Holds the optics of a motor's encoder in line with its shaft. Datum: the motor's rear face; depths run rearward, angles about the shaft.

- Motor: boss 16 mm across, 1 mm high; two M2 screws, 4 mm heads, on a 23 mm circle at 0° and 180°.
- Disc hub: 10 mm across, 3.35 to 9.35 mm deep; its set screw, 6.35 mm deep, is tightened from outside at 315°.
- Glass disc: 19 mm, 9.35 to 9.85 mm deep.
- Mask: ring 20 by 11 mm, 0.1 mm thick, front face 9 mm deep, with a 4.9 mm wide tab at 135° and a notch of 2.5 mm radius about each motor screw's axis, where the head passes.
- LED: infrared, 850 nm, 4.8 mm wide, lying 3 mm deep at 135°, 7.8 mm from the axis; leads at 12.2 mm run rearward.
- Circuit board: 28 mm, 11.8 mm deep, on two M2 studs on a 23.6 mm circle at 45° and 225°.
- Cover: 29.6 mm inside, sealed with a 28 x 1 O-ring.
- Stray light spoils the signal.

Mask and disc must share the shaft's centre, so a turned aluminium ring suits the job. A 16 mm recess locates it on the motor's boss. An 11 mm bore clears the hub, and a 20 mm room at the rear centres the mask and leaves 0.5 mm a side round the disc.

The outside is 29 mm, inside the cover. A 3 mm foot carries the screws and the O-ring, whose 28 mm groove floor leaves the 1 mm cord 0.2 mm of squeeze.

Behind the foot I mill three slots, 5 mm wide and open to the side. Two admit the screw heads. The third, at 135°, holds the LED and its leads, and also takes the mask's tab, so one cut sets both to the same angle.

A 3 mm hole at 315° lets the key reach the hub's set screw. Two blind M2 threads in the rear face take the board's studs. Black anodising keeps down stray reflections only if it is coloured with metal salts: at the LED's 850 nm the usual organic black dyes reflect much of the light. The order for the finish must say so.

CAD program (CadQuery, mm):

```python
"""Sensor housing. z = 0 is the motor's rear face and z points forward, so depths are negative; angles run anticlockwise as seen from the motor.
Names ending in _AT are stations from the front face of the gear housing ahead of the motor, whose length is HOUSING_L."""

import cadquery as cq

EDGE = 0.3  # lead-in and edge chamfer
PITCH = {2: 0.4, 2.5: 0.45, 4: 0.7, 5: 0.5, 12: 1}  # ISO 261; M5 and M12 are fine threads
PAN_SCREW = 2
TAP_ROOM = 2  # pitches of drilled hole under a blind thread
HOUSING_L = 46
ROTOR_TURN = -45
GASKET_GAP = 0.5
ADAPTER_L = 7
SPIGOT_D = 28
O_RING_GROOVE_W = 1.4
ADAPTER_AT = -HOUSING_L - GASKET_GAP
FLANGE_T = 4
CAN_L = 22
BELL_L = 20.5
BELL_BOSS_D = 16
BELL_BOSS_L = 1
FLANGE_AT = ADAPTER_AT - ADAPTER_L
CAN_AT = FLANGE_AT - FLANGE_T
BELL_AT = CAN_AT - CAN_L
ENCODER_AT = BELL_AT - BELL_L
SENSOR_D, SENSOR_L, SENSOR_FLOOR_L, SENSOR_BORE, DISC_ROOM_D = 29, 11.8, 9, 11, 20
SENSOR_FOOT_T, SENSOR_SLOT_W, SENSOR_HOLE_D, KEY_HOLE_D = 3, 5, 2.4, 3
SENSOR_PCD = 23
POST_PCD = 23.6
POST_ANGLE = 45
POST_THREAD_L = 4
CODE_GAP = 0.25
CODE_HUB_L = 6
OPTICS_ANGLE = 135
MASK_T = 0.1
CODE_AT = ENCODER_AT - SENSOR_FLOOR_L - MASK_T - CODE_GAP

# (diameter, z) from front to rear
SENSOR_GROOVE = [(SPIGOT_D, (O_RING_GROOVE_W - SENSOR_FOOT_T) / 2), (SPIGOT_D, -(O_RING_GROOVE_W + SENSOR_FOOT_T) / 2)]  # for the O-ring, midway along the foot; SPIGOT_D is the groove's floor
SENSOR_OUT = [(SENSOR_D, 0), (SENSOR_D, SENSOR_GROOVE[0][1]), *SENSOR_GROOVE, (SENSOR_D, SENSOR_GROOVE[1][1]), (SENSOR_D, -SENSOR_L)]
SENSOR_IN = [(BELL_BOSS_D, 0), (BELL_BOSS_D, -BELL_BOSS_L - 0.3), (SENSOR_BORE, -BELL_BOSS_L - 0.3), (SENSOR_BORE, -SENSOR_FLOOR_L), (DISC_ROOM_D, -SENSOR_FLOOR_L), (DISC_ROOM_D, -SENSOR_L)]
SENSOR_SLOTS = [(0, SENSOR_PCD / 2), (180, SENSOR_PCD / 2), (OPTICS_ANGLE, SENSOR_BORE / 2 - 1)]  # angle and inner end: two screws and the LED
CODE_SET_AT = CODE_AT + CODE_HUB_L / 2

housing = (
    cq.Workplane("XZ")
    .polyline([(d / 2, z) for d, z in SENSOR_OUT + SENSOR_IN[::-1]])
    .close()
    .revolve(360, (0, 0, 0), (0, 1, 0))
    .faces(">Z or <Z")
    .edges()
    .chamfer(EDGE)
)

for angle, start in SENSOR_SLOTS:
    slot = (
        cq.Workplane("XY", origin=(0, 0, -SENSOR_FOOT_T))
        .polarArray(SENSOR_D / 2, angle, 360, 1)
        .slot2D(SENSOR_D - 2 * start + SENSOR_SLOT_W, SENSOR_SLOT_W)
        .extrude(-SENSOR_L)
    )
    housing = housing.cut(slot)

screw_holes = (
    cq.Workplane("XY")
    .polarArray(SENSOR_PCD / 2, 0, 360, 2)
    .circle(SENSOR_HOLE_D / 2)
    .extrude(-SENSOR_L)
)
housing = housing.cut(screw_holes)

# Blind tapped holes in the rear face
posts = cq.Workplane("XY", origin=(0, 0, -SENSOR_L)).polarArray(POST_PCD / 2, POST_ANGLE, 360, 2)
threads = posts.circle(PAN_SCREW / 2).extrude(POST_THREAD_L)
drillings = (
    cq.Workplane("XY", origin=(0, 0, -SENSOR_L))
    .polarArray(POST_PCD / 2, POST_ANGLE, 360, 2)
    .circle((PAN_SCREW - PITCH[PAN_SCREW]) / 2)
    .extrude(POST_THREAD_L + TAP_ROOM * PITCH[PAN_SCREW])
)
housing = housing.cut(threads).cut(drillings)

key_hole = (
    cq.Workplane("YZ", origin=(0, 0, CODE_SET_AT - ENCODER_AT))
    .circle(KEY_HOLE_D / 2)
    .extrude(SENSOR_D)
    .rotate((0, 0, 0), (0, 0, 1), ROTOR_TURN)
)
housing = housing.cut(key_hole)  # the key reaches the hub's set screw through here

result = housing
```
